Between the two stages of a vane vacuum pump sits a plate that carries the inner ends of both steel rotors and passes the gas on.

Datum: shaft axis and first-stage face, z = 0.
- First rotor: 21.96 mm journal to z 20.5, slotted end to 25.5; 620 N. A 2 mm groove at z 3 to 5 must be vented to the gas passage.
- Second rotor: the same journal diameter over 9 mm from the other face, with a 5 mm tongue reaching into that slot; 160 N.
- The plate closes the 95 mm bores of both stages, centred at (0, -7.5). The O-rings round them lie in the stages' own faces.
- Gas leaves stage one at (-19, 49) and enters stage two at (27, 49), 14 mm wide.
- Oil comes at (0, -62) and goes on through the plate. Air for stage two crosses at (-40, 38) and must not flow back.
- M6 tie screws from both sides at (±48, -40); M6 studs pass at (±47, 55) and (±37, -52).
- 5 mm dowels: first stage (-50, 45) and (29, -57), second (±42.5, -46.5).
- End play 0.06 mm per rotor, at 70 °C.
- Room: 120 mm wide, from y -76 up to 62, where a sheet hood lies across the top. 3,000 a year.

The rotors run directly in the plate, so I want a bearing metal that grows like steel: grey iron, sand cast, with both faces ground. The thickness adds up from the shaft: 20.5 mm of first journal, 5.5 mm for tongue and slot, 9 mm of second journal, together 35 mm. One 22 mm bore is honed right through, so both journals share one line. The heavier one sees 620 / (22 × 18.5) = 1.5 N/mm².

A drilling from below brings oil to the gap between the journals, at z 23, so one feed serves both. Another from the top joins the first rotor's groove to the gas passage. Set screws shut their outer ends.

The gas passage is a milled channel, 14 mm wide and deep, in the first face, ending in a hole through to the second. The air drilling opens from 4 to 7 mm for a sprung 6 mm ball, which closes against backflow.

The part in OpenSCAD (millimetres):

```openscad
// Middle plate.

$fn = 96;
eps = 0.1;

OFFSET = 7.5;
MIDDLE_T = 35;
LV_L = 28;
END_T = 18;
STACK_HALF = 56;
DECK = 62;
KEEL = -73;
STUDS = [[-47, 55], [47, 55], [-37, -52], [37, -52]];
TIES = [[-48, -40], [48, -40]];
PIN_D = 5;  // dowels to both stages
END_PINS = [[-42.5, -46.5], [42.5, -46.5]];
MIDDLE_PINS = [[-50, 45], [29, -57]];
END_PIN = 55;
PIN_SINK = 0.5;
BALLAST_WAY = [-40, 38];
OIL_WAY = [0, -62];
VENT_WAY = [0, 49];
TRANSFER = [[-19, VENT_WAY[1]], [27, VENT_WAY[1]]];
TRANSFER_W = 14;
BEARING_D = 22;
NECK_D = 20;
VENT_IN = 5.5;
HV_TAIL = 25.5;
TONGUE = 5;
BALL_SEAT = 4;
BALL_ROOM = 7;
BALL_DEPTH = 12.5;
THREAD = 6;
TAP_DRILL = 5;
DRILL_POINT = 0.182;  // of the diameter, at 140 degrees
DRAFT = tan(1.1);

// Outline below the deck: bore, keel and ears
BORE_R = STACK_HALF - 0.5;
KEEL_R = OIL_WAY[1] - KEEL;
EAR_R = STACK_HALF - TIES[1][0];
EAR_MIDDLE = [39.5, -48];
EAR_END = 2 * EAR_MIDDLE - TIES[1];
FILLET = 5;

// Fillet between the ear and the straight flank of the keel
flank_cos = (BORE_R - KEEL_R) / (-OFFSET - OIL_WAY[1]);
flank_sin = sqrt(1 - flank_cos * flank_cos);
outward = [flank_sin, -flank_cos];
along = [-flank_cos, -flank_sin];
rise = BORE_R + FILLET - outward * (EAR_END - [0, -OFFSET]);
fillet_at = EAR_END + rise * outward + sqrt(pow(EAR_R + FILLET, 2) - rise * rise) * along;

// A round drafted both ways from half the plate's thickness
module drafted(at, r, slope = -DRAFT, over = 0) {
    h = MIDDLE_T / 2 + over;
    translate([at[0], at[1], MIDDLE_T / 2])
        for (m = [0, 1]) mirror([0, 0, m])
            cylinder(h = h, r1 = r, r2 = r + slope * h);
}

module ear() {
    hull() {
        drafted(TIES[1], EAR_R);
        drafted(EAR_END, EAR_R);
    }
    difference() {
        linear_extrude(MIDDLE_T)
            polygon([fillet_at, EAR_END, fillet_at - 2 * FILLET * outward]);
        drafted(fillet_at, FILLET, DRAFT, eps);
    }
}

// A sand casting, parted at half its length and drafted both ways.
// Square above; below it follows the stages' 95 mm bores, with a keel for the oil gallery and an ear each side.
module iron_blank() {
    hull() {
        for (p = TIES) {
            drafted(p, EAR_R);
            drafted([p[0], DECK + 3], EAR_R);
        }
    }
    hull() {
        drafted([0, -OFFSET], BORE_R, $fn = 240);
        drafted(OIL_WAY, KEEL_R);
    }
    for (m = [0, 1]) mirror([m, 0, 0]) ear();
}

// Holes go down from their mouth at the origin.
module drill(d, depth) {
    rotate_extrude()
        polygon([[0, eps], [d / 2, eps], [d / 2, -depth], [0, -depth - DRILL_POINT * d]]);
}

module flat(d, depth) {
    translate([0, 0, -depth]) cylinder(d = d, h = depth + eps);
}

module through(points, d) {
    for (p = points) translate([p[0], p[1], -eps])
        cylinder(d = d, h = MIDDLE_T + 2 * eps);
}

// A cross drilling that a set screw shuts.
module plugged(depth) {
    drill(TAP_DRILL, depth);
    flat(THREAD, 8);
}

module middle_cuts() {
    // oil feed, between the two journals
    translate([0, KEEL, HV_TAIL - TONGUE / 2]) rotate([90, 0, 0])
        plugged(-NECK_D / 2 - KEEL);

    // degassing vent
    translate([0, DECK, VENT_IN]) rotate([-90, 0, 0])
        plugged(DECK - NECK_D / 2);

    // bearing
    through([[0, 0]], BEARING_D);

    // stud holes
    through(STUDS, 6.6);

    // tie holes, threaded from both faces
    through(TIES, TAP_DRILL);
    for (p = TIES) {
        translate([p[0], p[1], -eps]) cylinder(d = THREAD, h = 17 + eps);
        translate([p[0], p[1], MIDDLE_T]) flat(THREAD, 12);
    }

    // first-stage dowel holes
    through(MIDDLE_PINS, PIN_D);

    // second-stage dowel holes
    for (p = END_PINS) translate([p[0], p[1], MIDDLE_T])
        drill(PIN_D, END_PIN + PIN_SINK - END_T - LV_L);

    // transfer channel
    hull()
        for (p = TRANSFER) translate([p[0], p[1], -eps])
            cylinder(d = TRANSFER_W, h = 14 + eps);

    // transfer hole
    through([TRANSFER[1]], TRANSFER_W);

    // galleries
    through([BALLAST_WAY, OIL_WAY], BALL_SEAT);

    // check valve room
    translate([BALLAST_WAY[0], BALLAST_WAY[1], MIDDLE_T])
        flat(BALL_ROOM, BALL_DEPTH);
}

difference() {
    iron_blank();
    translate([-STACK_HALF - 1, DECK, -1])
        cube([2 * STACK_HALF + 2, 20, MIDDLE_T + 2]);
    middle_cuts();
}
```
